- Body of a drone's small camera head, turned in pitch by a motor at one end.
- Datum: pitch axis along x; the camera looks toward −y. In mm.
- Motor: 19 diameter. Its rotor's face is at x = 4.5, looking toward −x, with M2 threads 6 above and below the axis and a 4 bore for the camera's cable.
- The motor's housing begins at x = 6.5. At its lowest point, with the camera level, it has an arc slot from radius 9.4 to 11.5, 2.3 deep, for a stop lug 24° wide. Travel 25° up, 95° down.
- Camera: oblong, 17.7 × 10.2 and 18.2 long, centred at x = −9.5. Its front lies at y = −14.2.
- A cap, 25 in diameter, closes the other end at x = −20, with a 1.7 screw 7.2 behind the axis.
- The next arm lies 23 behind the axis.
- Motor torque 0.005 N m rated, 0.01 N m peak, so low mass matters. 100 a year.

With so little torque the shell must be light, and it has a window, a rib and a lug on different sides. I print it in PA12 by laser sintering.

It is a 25 mm barrel with 1.5 mm walls round the camera, from the cap at x = −20 to x = 6, which leaves 0.5 mm to the motor's housing. Across it a 2 mm wall takes the rotor's two countersunk M2 screws, put in from the open end before the camera. A hole in that wall passes the cable.

The barrel alone is too shallow to shroud the camera, so an oblong collar runs forward to y = −14.5 with an 18 × 10.5 opening. The camera slides in from the front and stops on a rib at y = 4, with its face 0.3 mm inside the collar.

At the motor's end a lug reaches 2 mm into the housing's slot and limits the pitch. A small boss inside the other end takes the cap's screw.

The part in FreeCAD (millimetres):

```python
"""Camera shell. The pitch axis is x; the window looks toward -y."""

import math
import FreeCAD as App
import Part
from FreeCAD import Vector

SMALL_PILOT = 1.3
SERVO_H = 8
SERVO_SCREW = 6
SERVO_BORE = 4
SERVO_CLEAR, SERVO_SINK = 2.2, 4.52  # for its standard M2 countersunk screws
BARREL_D = 25
SERVO_ROOM = 20
SERVO_WALL = 2
PITCH_X = 4.5
ROTOR_SHOWS = 2
LUG_R = (9.7, 11.2)
LUG_ANGLE = 24
LUG_DEPTH = 2
CAMERA_END, CAMERA_WALL, WINDOW_X, WINDOW, WINDOW_Y, WINDOW_BACK = -20, 1.5, -9.5, (18, 10.5), 14.5, 4
CAP_SCREW = 7.2
X = Vector(1, 0, 0)


def turned(x, y, angle):
    c, s = math.cos(math.radians(angle)), math.sin(math.radians(angle))
    return (x * c - y * s, x * s + y * c)


def sector(radii, start, end):
    """A piece of a ring between two bearings."""
    middle = (start + end) / 2
    a, b, c = [Vector(0, *turned(radii[0], 0, angle)) for angle in (start, middle, end)]
    d, e, f = [Vector(0, *turned(radii[1], 0, angle)) for angle in (start, middle, end)]
    edges = [
        Part.Arc(a, b, c).toShape(),
        Part.LineSegment(c, f).toShape(),
        Part.Arc(f, e, d).toShape(),
        Part.LineSegment(d, a).toShape(),
    ]
    return Part.Face(Part.Wire(edges))


def servo_holes(wall, way=SERVO_BORE + 1):
    """What a gimbal motor needs in a wall under z = 0: two countersunk holes on the x axis and a way for the bundle."""
    holes = [Part.makeCylinder(way / 2, wall, Vector(0, 0, -wall))]
    sink = (SERVO_SINK - SERVO_CLEAR) / 2
    for x in (SERVO_SCREW, -SERVO_SCREW):
        holes.append(Part.makeCylinder(SERVO_CLEAR / 2, wall, Vector(x, 0, -wall)))
        holes.append(Part.makeCone(SERVO_CLEAR / 2, SERVO_SINK / 2, sink, Vector(x, 0, -sink)))
    return holes[0].multiFuse(holes[1:])


def stop_lug(bearing):
    return sector(LUG_R, bearing - LUG_ANGLE / 2, bearing + LUG_ANGLE / 2)


def window_slot(length, width):
    """A slot along x, from the pitch axis out through the window."""
    r, h = width / 2, (length - width) / 2
    a, b = Vector(WINDOW_X - h, 0, -r), Vector(WINDOW_X + h, 0, -r)
    c, d = Vector(WINDOW_X + h, 0, r), Vector(WINDOW_X - h, 0, r)
    edges = [
        Part.LineSegment(a, b).toShape(),
        Part.Arc(b, Vector(WINDOW_X + h + r, 0, 0), c).toShape(),
        Part.LineSegment(c, d).toShape(),
        Part.Arc(d, Vector(WINDOW_X - h - r, 0, 0), a).toShape(),
    ]
    return Part.Face(Part.Wire(edges)).extrude(Vector(0, -WINDOW_Y, 0))


rim, room = PITCH_X + ROTOR_SHOWS - 0.5, BARREL_D / 2 - CAMERA_WALL
shell = Part.makeCylinder(BARREL_D / 2, rim - CAMERA_END, Vector(CAMERA_END, 0, 0), X)
shell = shell.fuse(window_slot(WINDOW[0] + 2.6, WINDOW[1] + 2.6)).removeSplitter()
shell = shell.cut(Part.makeCylinder(SERVO_ROOM / 2, SERVO_H, Vector(PITCH_X, 0, 0), X))

lug = stop_lug(-90).extrude(Vector(ROTOR_SHOWS + LUG_DEPTH, 0, 0))
lug.translate(Vector(PITCH_X, 0, 0))
shell = shell.fuse(lug).removeSplitter()

inside = Vector(PITCH_X - SERVO_WALL, 0, 0)
shell = shell.cut(Part.makeCylinder(room, 2 * BARREL_D, inside, -X))
holes = servo_holes(SERVO_WALL)
holes.Placement = App.Placement(inside, App.Rotation(Vector(0, 1, 0), -90))
shell = shell.cut(holes)
shell = shell.cut(window_slot(*WINDOW))

# the camera stops on this rib
rib = Part.makeBox(WINDOW[0], room + 0.5 - WINDOW_BACK, 1.5, Vector(WINDOW_X - WINDOW[0] / 2, WINDOW_BACK, -0.75))
# boss for the cap's screw
screw = Vector(CAMERA_END, CAP_SCREW, 0)
boss = Part.makeCylinder(2.1, 8, screw, X)
shell = shell.fuse(rib).fuse(boss).removeSplitter()
shell = shell.cut(Part.makeCylinder(SMALL_PILOT / 2, 6, screw, X))

result = shell.removeSplitter()
Part.show(result)
```
